Lower shell of a hand-held digital syringe, 115 mm long without the thumbwheel's mounting, light and wiped with ethanol; 2,000 a year. Positions in mm: x from the nose, y rearward from the slide's middle, z from the underside.
- Upper shell: seam from z=10.3 at the nose to z=23; 2.2x16 screws from below at (35.5,-5.6), (96,-5.7), (88,5.5).
- Two slide bearings, 3 thick, from x=74 and x=105.5, feet at z=7.8. The first takes the slide's end stop.
- Circuit board 80.5x17.7x1: corner x=8.5, z=10.6, back y=-2.2; 1.5 wide locating notch at x=86.5.
- Lead screw, 4 diameter, y=2, z=7.8, x=5.2 to 84; 9.2x4 dial from x=80; 4x1 O-ring at x=78.1; 1.5 pivot pin, pressed in through the nose.
- Thumbwheel 12.8x5, 1.5 axle, x=116, z=7.75, pressed down by the slide.
- Through the rear: M3 brake screw, 5.5 square nut, x=96, z=19; stop button, 3 stem, 4.4 head, x=5.7, z=14.4. The stop's two springs, 4.3 and 2.2 diameter, seat at x=5.7, y=-3.4, z=14.4 and 3.6.
- From below: CR2450 tray at x=17.5, z=16; 14x5.4 service port at x=48, y=-5.

One shell has to place slide, board and controls from a single datum, 2,000 times a year. I mould it in ABS, so that seats and curved skin come in one shot. Aluminium would weigh 2.7 / 1.05 = 2.6 times as much.

Walls are 2 mm and most ribs 1.4 mm at their tips, with draft. Most parts drop in from above: the bearings between ribs, the lead screw's rear journal into a half-round seat, and the thumbwheel's axle into open notches, where the slide keeps it down. Side cores form the holes for brake screw, stop button and the lead screw's pivot pin.

A cross wall about 3 mm thick stands behind the first bearing and takes the slide's end stop. A 1.44 mm tongue in the board's 1.5 mm notch leaves it 0.03 mm either way along the slide. The brake's recess is 5.9 mm wide at its mouth, so its 5.5 mm square nut cannot turn. Along the seam a 1.5 mm high tongue lines up the upper shell.

The model, in CadQuery:

```python
"""Base."""

from math import hypot, radians, tan
import cadquery as cq

STROKE = 60
OVERTRAVEL = 1
LENGTH = 115
WALL = 2
SPLIT = 23
FACE_Y, FACE_Z, FACE_LEAN, APRON = -11, 32, 15.5, 5
DRAFT, RIB_DRAFT, RIB = tan(radians(1)), tan(radians(0.6)), 1.4
LIP = 1.5
TOP = [(-4, 31.5), (48, 31.5), (60, 32.8), (68, 35.2), (77, 38), (85, 39.9), (94, 40.7), (101, 40.5), (108, 39.4), (119, 35.6)]
CROWN = [(-4, 0.2), (40, 0.2), (62, 1.8), (78, 1.8), (95, 1.2), (119, 0.8)]
BACK = [(-4, 8), (40, 8), (52, 8.8), (61, 10.3), (69, 11.9), (77, 12.9), (88, 13), (103, 13), (110, 14.8), (119, 15)]
BELLY = [(-4, 0), (68, 0), (73.5, 0.5), (78.5, 3.2), (84, 5.9), (93, 7.4), (104, 5.6), (110, 2.6), (119, -3)]
SEAM = [(-4, 10.3), (50, 10.3), (62, 10.9), (70, 12.4), (78, 15.2), (85, 18.6), (91, SPLIT), (96, 27.5)]
SCOOP = [(91, -13.6), (98, -11.9), (105, -10.2), (110, -10.7), (114.5, -13.3), (119, -17)]
BELLY_R = 10
BACK_R = 5.5
EDGE_R = 0.6
WINDOW_X = 47
WINDOW_Z = 22.2
SCREWS, BOSS_L = [(35.5, -5.6, 5), (96, -5.7, 11.5), (88, 5.5, 11)], 10  # x, y and seat of the head
PORT_X, PORT_Y, PORT_L, PORT_W = 48, -5, 14, 5.4
PIN_HOLE = 1.48
SLIDE_X = 10.5
DOG_L = 2.5
BEARINGS = (SLIDE_X + DOG_L + STROKE + OVERTRAVEL, 105.5)
BEARING_T = 3
BEARING_BACK = 7.5
WHEEL_X, WHEEL_Z, WHEEL_D, WHEEL_W, AXLE, CHEEK_Y = 116, 7.75, 12.8, 5, 1.5, 4.3  # the rim is knurled
LEAD_X = 5.2
LEAD_Y = 2
LEAD_Z = 7.8
LEAD_L = 78.8
LEAD_D = 4
DIAL_X, DIAL_D, DIAL_L, DIAL_PLAY = 80, 9.2, 4, 0.05  # pressed on a knurl of the lead screw; its slot takes the thrust both ways
GRIP_X = 78.1
GRIP_SEAT = 5.65
LUG_T = 1.6
STOP_X = 5.7
STOP_Y = 3.7
STOP_Z = 14.4
STOP_STEM = 3
STOP_D = 4.4
GUIDE_Y = (7, 10.1)  # floor and rim of the cup that guides the button's head; its stem runs in the wall
COIL_D = 4.3
COIL_FITTED = 7.1
BAIL_COIL_Z = 3.6
BAIL_COIL_D = 2.2
SEAT_Y = STOP_Y - COIL_FITTED
BRAKE_X = 96
BRAKE_Z = 19
BRAKE_NUT = 5.5
BOARD_X = 8.5
BOARD_Y = -2.2
BOARD_Z = 10.6
BOARD_L = 80.5
BOARD_T = 1
DATUM_X = 86.5
DATUM_W = 1.5
DATUM_H = 1.8
CELL_X = 17.5
CELL_Y = -4.5
CELL_D = 24.5
CELL_T = 5
TRAY_R = 13.3
BARB_Z = 7.5
FACE_SLOPE = tan(radians(FACE_LEAN))


def face_y(z, inward=0):
    """Where the sloping display face lies at height z."""
    return FACE_Y - FACE_SLOPE * (FACE_Z - z) + inward * hypot(1, FACE_SLOPE)


def curve(table, x, inward=0):
    """A smooth outline through the table that never overshoots it, moved square to itself by inward."""
    rates = [(v1 - v0) / (x1 - x0) for (x0, v0), (x1, v1) in zip(table, table[1:])]
    slopes = [rates[0], *(2 * p * q / (p + q) if p * q > 0 else 0 for p, q in zip(rates, rates[1:])), rates[-1]]
    k = sum(x > row[0] for row in table[1:-1])
    (x0, v0), (x1, v1) = table[k:k + 2]
    t = (x - x0) / (x1 - x0)
    value = v0 + (v1 - v0) * t * t * (3 - 2 * t) + (x1 - x0) * t * (1 - t) * ((1 - t) * slopes[k] - t * slopes[k + 1])
    return value + inward * hypot(1, slopes[k] + t * (slopes[k + 1] - slopes[k]))


def box(x0, x1, y0, y1, z0, z1):
    return cq.Workplane(origin=(x0, y0, z0)).box(x1 - x0, y1 - y0, z1 - z0, centered=False)


def rib(x0, x1, y0, y1, root, tip):
    """A rib or pocket of these sizes at its tip, with draft toward its root."""
    def ring(g, z):
        return cq.Wire.makePolygon(
            [cq.Vector(x0 - g, y0 - g, z), cq.Vector(x1 + g, y0 - g, z), cq.Vector(x1 + g, y1 + g, z), cq.Vector(x0 - g, y1 + g, z)],
            close=True)
    return cq.Solid.makeLoft([ring(0, tip), ring(RIB_DRAFT * abs(root - tip), root)], True)


def peg(d, root, tip, draft=0.0):
    """A round boss or hole of diameter d at its tip."""
    root = cq.Vector(root)
    way = cq.Vector(tip) - root
    if draft:
        return cq.Solid.makeCone(d / 2 + draft * way.Length, d / 2, way.Length, root, way)
    return cq.Solid.makeCylinder(d / 2, way.Length, root, way)


STATIONS = [-3 + 5 * k for k in range(25)]
FACE_PLANE = cq.Plane((WINDOW_X, face_y(WINDOW_Z), WINDOW_Z), (1, 0, 0), (0, -1, FACE_SLOPE))


def cover_body(w):
    """The solid form of the cover, w under its skin: sloping face, crowned top and finger scoop."""
    sections, scoop = [], []
    for x in STATIONS:
        top, back = curve(TOP, x, -w), curve(BACK, x, -w)
        front, rear = face_y(top, w), back - DRAFT * (top - SPLIT)
        wire = (
            cq.Workplane("YZ", origin=(x, 0, 0))
            .moveTo(front, top)
            .lineTo(face_y(5, w), 5)
            .lineTo(back + DRAFT * (SPLIT - 5), 5)
            .lineTo(rear, top)
            .threePointArc(((front + rear) / 2, top + curve(CROWN, x)), (front, top))
            .close()
            .val()
        )
        outline = cq.Face.makeFromWires(wire)
        sections.append(outline.fillet2D(max(1.1 - w, 0.4), [v for v in outline.Vertices() if v.Z > SPLIT]).outerWire())
    for x in range(88, 120, 2):
        y = curve([(88, -15.2), *SCOOP], x, w)
        scoop.append(cq.Wire.makePolygon(
            [cq.Vector(x, -25, 3), cq.Vector(x, y - 20 * DRAFT, 3), cq.Vector(x, y + 22 * DRAFT, 45), cq.Vector(x, -25, 45)],
            close=True))
    return (
        cq.Workplane("XZ")
        .polyline([(w - 0.1, 0), (LENGTH - w + SPLIT * DRAFT, 0), (LENGTH - w - SPLIT * DRAFT, 2 * SPLIT), (w + 0.4, 2 * SPLIT)])
        .close()
        .extrude(25, both=True)
        .intersect(cq.Solid.makeLoft(sections))
        .cut(cq.Solid.makeLoft(scoop))
    )


def base_body(w=0):
    """The solid form of the base, w under its skin: round belly, waist and heel."""
    plan, sections = [(x, face_y(z)) for x, z in SEAM[:-2]] + SCOOP, []
    for x in range(-3, 119, 3):
        seam, low, front, back = min(curve(SEAM, min(x, 91)), SPLIT), curve(BELLY, x, w), curve(plan, x, w), curve(BACK, x, -w)
        outline = cq.Face.makeFromWires(cq.Wire.makePolygon(
            [cq.Vector(x, front + DRAFT * (seam - low), low), cq.Vector(x, back - DRAFT * (SPLIT - low), low),
             cq.Vector(x, back + DRAFT * (27 - SPLIT), 27), cq.Vector(x, front - DRAFT * (27 - seam), 27)],
            close=True))
        for side, radius in ((1, BELLY_R), (-1, BACK_R)):
            corner = min(outline.Vertices(), key=lambda v: (round(v.Z, 5), side * v.Y))
            outline = outline.fillet2D(radius - w, [corner])
        sections.append(outline.outerWire())
    nose = (
        cq.Workplane("XZ")
        .moveTo(w + 0.1, 28)
        .lineTo(w + 0.3, 12)
        .tangentArcPoint((w + 3.2, -3), relative=False)
        .lineTo(LENGTH + 10, -3)
        .lineTo(LENGTH + 10, 28)
        .close()
        .extrude(25, both=True)
    )
    heel = (
        cq.Workplane("XZ")
        .moveTo(LENGTH - w + 0.1, 28)
        .lineTo(LENGTH - w - 0.1, 20)
        .tangentArcPoint((107.5 - w, -3), relative=False)
        .lineTo(-10, -3)
        .lineTo(-10, 28)
        .close()
        .extrude(25, both=True)
    )
    body = nose.intersect(heel).intersect(cq.Solid.makeLoft(sections))
    if not w:
        body = body.edges().filter(lambda edge: edge.Center().x < 4 and edge.Length() < 20).fillet(EDGE_R)
    return body


def above_seam(d):
    """All that lies more than d on the cover's side of the stepped seam."""
    seam = [(x, curve(SEAM, x) + d) for x in range(-4, 97, 4)]
    apron = cq.Workplane(FACE_PLANE).workplane(offset=d - APRON).rect(300, 300).extrude(150)
    return (
        cq.Workplane("XZ")
        .spline(seam)
        .lineTo(96, 60)
        .lineTo(-40, 60)
        .lineTo(-40, seam[0][1])
        .close()
        .extrude(50)
        .intersect(apron)
        .union(box(-40, 160, -50, 50, SPLIT + d, 80))
    )


def bearing_slot(x):
    return rib(x - 0.05, x + BEARING_T + 0.05, BOARD_Y - 0.05, BEARING_BACK + 0.05, 30, LEAD_Z)


def u_notch(d, start, end, mouth):
    """A half-round seat of diameter d from start to end, which opens with draft up to the height mouth."""
    high, r = mouth - start[2], d / 2
    return (
        cq.Workplane("YZ", origin=start)
        .moveTo(r, 0)
        .lineTo(r + DRAFT * high, high)
        .lineTo(-r - DRAFT * high, high)
        .lineTo(-r, 0)
        .threePointArc((0, -r), (r, 0))
        .close()
        .extrude(end[0] - start[0])
    )


def heel_opening():
    return rib(110.5, 120, -CHEEK_Y, CHEEK_Y, 30, WHEEL_Z + 2.6)


def wheel_slot():
    return rib(WHEEL_X - WHEEL_D / 2 - 0.6, 120, -WHEEL_W / 2 - 0.2, WHEEL_W / 2 + 0.2, -1, WHEEL_Z + 3)


def dial_slot():
    return rib(DIAL_X - DIAL_PLAY, DIAL_X + DIAL_L + DIAL_PLAY, LEAD_Y - DIAL_D / 2 - 0.3, LEAD_Y + DIAL_D / 2 + 0.3, BOARD_Z, 3)


def tray_opening():
    """Wider in the middle, where the cell's cap stands proud of the tray."""
    return [rib(CELL_X - half, CELL_X + half, CELL_Y - CELL_T - 1.1, CELL_Y + y, -1, BARB_Z + 0.5) for half, y in ((TRAY_R + 0.1, -0.1), (CELL_D / 2 - 0.5, 0.5))]


def make_inside():
    near, far, half = BOARD_Y - BOARD_T, BOARD_Y, BRAKE_NUT / 2 + 0.15
    inside = cq.Workplane()
    # Screw bosses, combs for the board, ledges for the tray's barbs, pad behind the nail notch
    for x, y, z in SCREWS:
        for d, high in ((7, WALL), (4.4, BOSS_L)):
            inside = inside.union(peg(d, (x, y, 0), (x, y, z + high), DRAFT))
    for x0, x1, y in ((BOARD_X, BOARD_X + RIB, far + 1), (60, 60 + RIB, far - 0.2), (DATUM_X - 1.5, DATUM_X + 2, far + 1)):
        inside = inside.union(rib(x0, x1, near - 1, y, 0, BOARD_Z + 2))
    inside = inside.cut(box(BOARD_X - 1, BOARD_X + BOARD_L, near - 0.15, far, BOARD_Z, BOARD_Z + 2.5))
    inside = inside.union(box(DATUM_X - DATUM_W / 2 + 0.03, DATUM_X + DATUM_W / 2 - 0.03, near - 0.5, far + 0.5, BOARD_Z - 1, BOARD_Z + DATUM_H - 0.5))
    for x in (CELL_X - TRAY_R - 2.5, CELL_X + TRAY_R):
        inside = inside.union(rib(x, x + 2.5, CELL_Y - CELL_T - 1, CELL_Y, 0, BARB_Z))
    inside = inside.union(box(CELL_X - 6.5, CELL_X + 6.5, -16, CELL_Y - CELL_T - 1, 0, 4.3))
    # Bearing seats; a cross wall backs the front one, which stops the stroke, and seats the lead screw's O-ring
    for x in BEARINGS:
        for dx in (-RIB, BEARING_T):
            inside = inside.union(rib(x + dx, x + dx + RIB, 5.3, 14, 0, 21))
        inside = inside.union(rib(x + 0.2, x + 0.2 + RIB, far - 2, 14, 0, BOARD_Z - 0.3))
    inside = inside.union(rib(BEARINGS[0] + BEARING_T, DIAL_X + 0.2, far - 2, 14, 0, BOARD_Z - 0.3))
    for x in BEARINGS:
        inside = inside.cut(bearing_slot(x))
    # Lead screw: front boss, thrust rib; seats of the stop's two springs
    inside = (
        inside
        .union(rib(1, LEAD_X - LUG_T - 0.25, LEAD_Y - 2, LEAD_Y + 2, 0, LEAD_Z + 2.5))
        .union(rib(LEAD_X + LEAD_L - 0.2, LEAD_X + LEAD_L + 1.8, LEAD_Y - 2.5, LEAD_Y + 2.5, 0, LEAD_Z + 2.5))
        .union(rib(1, BOARD_X - 0.35, CELL_Y + 0.1, SEAT_Y + 0.8, 0, STOP_Z + COIL_D / 2 + 0.2))
        .cut(rib(STOP_X - BAIL_COIL_D / 2 - 0.05, STOP_X + BAIL_COIL_D / 2 + 0.05, SEAT_Y, -1, 20, BAIL_COIL_Z - BAIL_COIL_D / 2 - 0.05))
        .cut(rib(STOP_X - COIL_D / 2 - 0.1, BOARD_X - 0.2, SEAT_Y, -1, 20, STOP_Z - COIL_D / 2 + 0.25))
    )
    # Square recess of the brake
    for x in (BRAKE_X - half - RIB - 0.05, BRAKE_X + half + 0.05):
        inside = inside.union(rib(x, x + RIB, 1.4, 14, 0, BRAKE_Z + half))
    inside = inside.union(rib(BRAKE_X - RIB / 2, BRAKE_X + RIB / 2, 1.4, 14, 0, BRAKE_Z - half))
    return inside.intersect(base_body(1.4))


def make_base():
    lip = cover_body(WALL / 2 + 0.05).intersect(above_seam(-0.5)).cut(above_seam(LIP))
    base = (
        base_body()
        .cut(above_seam(0))
        .union(lip)
        .union(rib(WHEEL_X - 6, WHEEL_X + 3, 0.1 - CHEEK_Y, CHEEK_Y - 0.1, WHEEL_Z + 2.6, WHEEL_Z - 2.8))  # cheeks for the thumbwheel
        .union(peg(STOP_D + 2, (STOP_X, 6.5, STOP_Z), (STOP_X, GUIDE_Y[1], STOP_Z), DRAFT))  # guide for the stop button
        .cut(base_body(WALL))
        .union(make_inside())
    )
    # Heel: way for the slide, slot and axle notches for the thumbwheel
    base = (
        base
        .cut(heel_opening())
        .cut(wheel_slot())
        .cut(box(WHEEL_X - AXLE / 2 - 0.1, WHEEL_X + AXLE / 2 + 0.1, -5, 5, WHEEL_Z, 12))
        .cut(peg(AXLE + 0.2, (WHEEL_X, -5, WHEEL_Z + 0.05), (WHEEL_X, 5, WHEEL_Z + 0.05)))
    )
    # Floor: cell tray with its rebate and nail notch, service port, dial, screws
    for opening in tray_opening():
        base = base.cut(opening)
    base = base.cut(box(CELL_X - CELL_D / 2, CELL_X + CELL_D / 2, CELL_Y - 1, CELL_Y + 1.1, -1, 1))
    base = base.cut(box(CELL_X - 5, CELL_X + 5, -16, CELL_Y - CELL_T, -1, 2.8))
    chamfer = (  # a chamfer leads the cell out
        cq.Workplane("YZ", origin=(CELL_X, 0, 0))
        .polyline([(CELL_Y, WALL - 1), (CELL_Y + 1.2, WALL + 0.2), (CELL_Y, WALL + 0.2)])
        .close()
        .extrude(CELL_D / 2 - 5, both=True)
    )
    base = base.cut(chamfer)
    for g, z in ((0, 3), (1.2, 1)):
        base = base.cut(box(PORT_X - PORT_L / 2 - g, PORT_X + PORT_L / 2 + g, PORT_Y - PORT_W / 2 - g, PORT_Y + PORT_W / 2 + g, -1, z))
    base = base.cut(dial_slot())
    for x, y, z in SCREWS:
        for d, low, high in ((4.6, -1, z), (2.4, z, z + BOSS_L)):
            base = base.cut(peg(d, (x, y, low), (x, y, high), RIB_DRAFT))
    # Walls: lead screw's pin, journal and O-ring, stop button, brake screw
    base = base.cut(peg(PIN_HOLE, (-1, LEAD_Y, LEAD_Z), (LEAD_X, LEAD_Y, LEAD_Z)))
    for d, x0, x1 in ((LEAD_D + 0.15, BEARINGS[0] - 1, DIAL_X + 1), (GRIP_SEAT, BEARINGS[0] + BEARING_T - 0.5, GRIP_X + 0.7)):
        base = base.cut(u_notch(d, (x0, LEAD_Y, LEAD_Z), (x1, LEAD_Y, LEAD_Z), 12))
    for d, x, y, z in ((STOP_STEM, STOP_X, 5, STOP_Z), (STOP_D, STOP_X, GUIDE_Y[0], STOP_Z), (3, BRAKE_X, 10, BRAKE_Z)):
        base = base.cut(peg(d + 0.2, (x, y, z), (x, 16, z)))
    return base


result = make_base()
```
